This removable cover closes the right front corner of a driverless forklift's power bay, indoors, and carries no load but knocks. Measured from the truck's middle plane, front and floor, its outer face starts at x = 167, y = 11.7 mm, falls back at 20 degrees, and then runs straight back along a side plate whose face is at x = 447 and which has M6 threads at y = 395, z = 400 and 700; an M8 thread waits behind the slanted face, 116 mm along it at z = 349. It meets a centre cover that is upright to z = 530 and leans back 14 degrees above, a ledge at z = 296 below, a shelf between z = 780 and 793 whose edge it must hide, and a battery gate that begins at y = 423; 200 are needed a year.

One sheet wraps the whole corner, so there is no seam to weld and grind. It is 1.9 mm DC01, laser-cut, bent once through 70 degrees and powder coated; 200 a year would not pay for a press tool.

The bend has an outside radius of 60 mm, which leaves no sharp corner in the aisle. The front edge rises straight to z = 530 and then slants back, following the line where the slanted face meets the leaning centre cover. The top edge, at 815 and rising to 845 at the rear, hides the shelf. The lower edge is at 298, just clear of the ledge, and the rear edge at y = 421 leaves 2 mm to the battery gate.

Three screws hold it. The two side holes are 7 mm for M6, which takes up the scatter of a large-radius bend.

CAD program (build123d, mm):

```python
"""Right cover. The origin lies on the floor under the start of the slanted face, at the brief's x = 167, y = 11.7; here the slanted face runs towards -x, y is up and z points into the truck."""

import math
from build123d import *

Z = Vector(0, 0, 1)
CUT = Mode.SUBTRACT
CLEAR = {3: 3.4, 4: 4.5, 5: 5.5, 6: 6.6, 8: 9, 10: 11, 12: 13.5, 16: 17.5}
P2 = 1.9


def sin(a):
    return math.sin(math.radians(a))


def cos(a):
    return math.cos(math.radians(a))


def tan(a):
    return math.tan(math.radians(a))


def grid(xs, ys):
    return [(x, y) for x in xs for y in ys]


FRONT_HALF, SWEEP = 167, 20  # the flat of the front, and the angle at which the flanks fall back
BODY_HALF = 447
SHELF_Z = 780
COVER_Y, COVER_Z = 11.7, 298  # where the slanted outer face starts, behind the truck's front, and the cover's lower edge
CREASE_Z, CREASE = 530, 14
CORNER_R, BLUE_TOP, BLUE_REAR_TOP, BLUE_END = 60, 815, 845, 421
FASTENER_S, FASTENER_Z = 116, 349  # along the flank, and high
BLUE_SCREW_Y, BLUE_SCREW_Z = 395, (400, 700)


def outline(*corners):
    """A face through corners (u, v), or (u, v, radius) where one is rounded."""
    face = Face(Wire.make_polygon([c[:2] for c in corners]))
    for c in corners:
        if len(c) > 2:
            face = face.fillet_2d(c[2], [face.vertices().sort_by_distance((*c[:2], 0))[0]])
    return face if face.normal_at().Z > 0 else -face


def handed(side, corners):
    return [(side * c[0], *c[1:]) for c in corners]


def circles(d, points):
    with Locations(*points):
        Circle(d / 2, mode=CUT)


def bend(a, b, angle, radius, t):
    """A bend about the line from a to b, with the brake's k factor."""
    return a, b, angle, radius, 0.38 if radius <= t else 0.43 if radius <= 3 * t else 0.5


def allowance(angle, radius, t):
    return math.radians(abs(angle)) * (radius + bend(0, 0, angle, radius, t)[4] * t)


def deduction(angle, radius, t):
    """How much shorter the blank is than the two outside lengths to a bend's apex."""
    return 2 * (radius + t) * tan(abs(angle) / 2) - allowance(angle, radius, t)


def flank_y(x, offset):
    """y of a slanted face that starts offset behind the truck's front; x and y are the brief's."""
    return offset + (x - FRONT_HALF) * tan(SWEEP)


def blue_cover_blank(side):
    """x runs from the apex along the flank, towards -x on the right-hand cover."""
    radius = CORNER_R - P2
    corner, less = (BODY_HALF + P2 - FRONT_HALF) / cos(SWEEP), deduction(90 - SWEEP, radius, P2)
    along = lambda y: corner - less + y - flank_y(BODY_HALF + P2, COVER_Y)
    shoulder, line = (SHELF_Z - CREASE_Z) * tan(CREASE) / sin(SWEEP), corner - less / 2
    with BuildSketch(mode=Mode.PRIVATE) as flat:
        add(outline(*handed(-side, [(2, COVER_Z, 3), (along(BLUE_END), COVER_Z, 6), (along(BLUE_END), BLUE_REAR_TOP, 10), (line + 45, BLUE_TOP), (shoulder + 34, BLUE_TOP, 20), (shoulder + 2, SHELF_Z), (2, CREASE_Z, 30)])))
        circles(CLEAR[8], [(-side * FASTENER_S, FASTENER_Z)])
        circles(CLEAR[6] + 0.4, grid([-side * along(BLUE_SCREW_Y)], BLUE_SCREW_Z))
    return flat.sketch, P2, (-side * 100, 450), [bend((-side * line, COVER_Z), (-side * line, BLUE_TOP), 90 - SWEEP, radius, P2)]


blank = blue_cover_blank(1)

sketch, t, base, bends = blank
part = Solid.extrude(sketch.faces()[0], (0, 0, t))
for a, b, angle, radius, _ in bends:
    a, b, width = Vector(a), Vector(b), allowance(angle, radius, t)
    out = (b - a).normalized().cross(Z)
    a, b, out = (b, a, -out) if (Vector(base) - a).dot(out) > 0 else (a, b, out)
    zone = Solid.make_box(width, (b - a).length + 0.2, t, Plane(a - out * width / 2 - (b - a).normalized() * 0.1, x_dir=out, z_dir=Z))
    axis = Axis(a - out * width / 2 + Z * (t + radius if angle > 0 else -radius), out.cross(Z) * math.copysign(1, angle))
    pieces = [s if s.is_inside((*base, t / 2)) else s.translate(-out * width).rotate(axis, abs(angle)) for s in (part - zone).solids()]
    pieces += [Solid.revolve(s.faces().sort_by(Axis(a, out))[0], abs(angle), axis) for s in (part & zone).solids()]
    part = pieces[0].fuse(*pieces[1:], tol=1e-4).solid()
with BuildPart(mode=Mode.PRIVATE) as sheet:
    add(part)

result = sheet.part
```
